Two hundred times a year, a 25 mm h6 chromed shaft has to be held upright on the base plate of a bench dispenser, and be removable for service. From the shaft's axis at the plate's top face, the plate offers four M6 threads at x ±19, y ±19 mm, reached from above. An arm on the shaft can load it with a tipping moment of 21 N m, mostly toward the rear. The case's rear wall is 26.8 mm behind the axis and its lid 73 mm above the plate; the shaft must stand square to the plate.

The moment asks for a long grip and a wide base. The foot grips the shaft over 40 mm and stands on a 50 mm square flange, 8.5 mm thick. Tipping about the far edge, the two loaded M6 screws share 21 / 0.044 m, or about 240 N each, which is little for M6.

It is milled from 6061. Flange face and 25.04 mm bore are cut in one set-up, because their squareness is what makes the column stand straight.

The boss is an octagon, 36 mm across flats. A square one would have corners under the M6 heads. A 22 mm wide lug runs to the front edge, and a 1.5 mm slit splits lug and flange down to the bore. Two M4 screws, one above the other, close it. They are tightened before the flange's screws, since the slit flange must be free to close.

The part in build123d (millimetres):

```python
"""Column foot."""

import math
from build123d import *

CLEAR = {2.5: 2.9, 3: 3.4, 4: 4.5, 5: 5.5, 6: 6.6}
LEAD_IN = 0.5
PLAY = 0.04  # the bore is so much larger than the shaft
SLIT = 1.5
PLATE_R = 4
COLUMN_D = 25
COLUMN_BORE = COLUMN_D + PLAY
FOOT_SIDE, FOOT_FLANGE_T, FOOT_BOSS_D, FOOT_BOSS_H, FOOT_SCREW_PITCH = 50, 8.5, 36, 40, 38
FOOT_LUG_W, FOOT_R, FOOT_CLAMP_SCREWS = 22, 6.5, [(-20.8, z) for z in (20, 33)]  # the foot is a slit clamp
FOOT_HOLES = [(x * FOOT_SCREW_PITCH / 2, y * FOOT_SCREW_PITCH / 2) for x in (-1, 1) for y in (-1, 1)]
UP = (0, 0, 1)
RIGHT = (1, 0, 0)
UNDER = (Align.CENTER, Align.CENTER, Align.MAX)


def facing(way, *points):
    """Places whose z points that way."""
    return [Location(Plane(p, z_dir=way)) for p in points]


def block(xs, ys, zs, mode=Mode.ADD):
    with Locations((sum(xs) / 2, sum(ys) / 2, sum(zs) / 2)):
        Box(abs(xs[1] - xs[0]), abs(ys[1] - ys[0]), abs(zs[1] - zs[0]), mode=mode)


def both(size):
    return -size / 2, size / 2


def disc(d, z0, z1, mode=Mode.ADD):
    with Locations((0, 0, (z0 + z1) / 2)):
        Cylinder(d / 2, abs(z1 - z0), mode=mode)


def drill(d, depth):
    disc(d, 0, -depth, Mode.SUBTRACT)


def lead_in(d, size=LEAD_IN):
    Cone(d / 2, d / 2 + size, size, align=UNDER, mode=Mode.SUBTRACT)


def prism(sketch, z0, z1, mode=Mode.ADD):
    extrude(Pos(0, 0, z0) * sketch, amount=z1 - z0, dir=UP, mode=mode)


def rounded(width, height, radius):
    with BuildSketch() as outline:
        RectangleRounded(width, height, radius)
    return outline.sketch


FOOT_SLANT = FOOT_BOSS_D / 2 * math.sqrt(2)
FOOT_BOSS_HALF = [  # corners (x, y, radius) of the boss and its lug
    (FOOT_LUG_W / 2, -FOOT_SIDE / 2, 0), (FOOT_LUG_W / 2, FOOT_LUG_W / 2 - FOOT_SLANT, FOOT_R),
    *[(x, y, FOOT_R) for x, y in ((FOOT_BOSS_D / 2, FOOT_BOSS_D / 2 - FOOT_SLANT), (FOOT_BOSS_D / 2, FOOT_SLANT - FOOT_BOSS_D / 2), (FOOT_SLANT - FOOT_BOSS_D / 2, FOOT_BOSS_D / 2))]]
FOOT_BOSS = FOOT_BOSS_HALF + [(-x, y, r) for x, y, r in FOOT_BOSS_HALF[::-1]]

with BuildPart() as foot:
    prism(rounded(FOOT_SIDE, FOOT_SIDE, PLATE_R), 0, FOOT_FLANGE_T)
    with BuildSketch() as boss:
        Polygon(*[corner[:2] for corner in FOOT_BOSS], align=None)
        fillet(boss.vertices().sort_by(Axis.Y)[2:], FOOT_R)
    extrude(amount=FOOT_BOSS_H)
    Hole(COLUMN_BORE / 2)
    with Locations((0, 0, FOOT_BOSS_H)):
        lead_in(COLUMN_BORE)
    with Locations(*FOOT_HOLES):
        Hole(CLEAR[6] / 2)
    block(both(SLIT), (-FOOT_SIDE / 2, 0), (0, FOOT_BOSS_H), Mode.SUBTRACT)
    with Locations(*facing(RIGHT, *[(FOOT_LUG_W / 2, *at) for at in FOOT_CLAMP_SCREWS])):
        drill(CLEAR[4], FOOT_LUG_W / 2)
        drill(4, FOOT_LUG_W)

result = foot.part
```
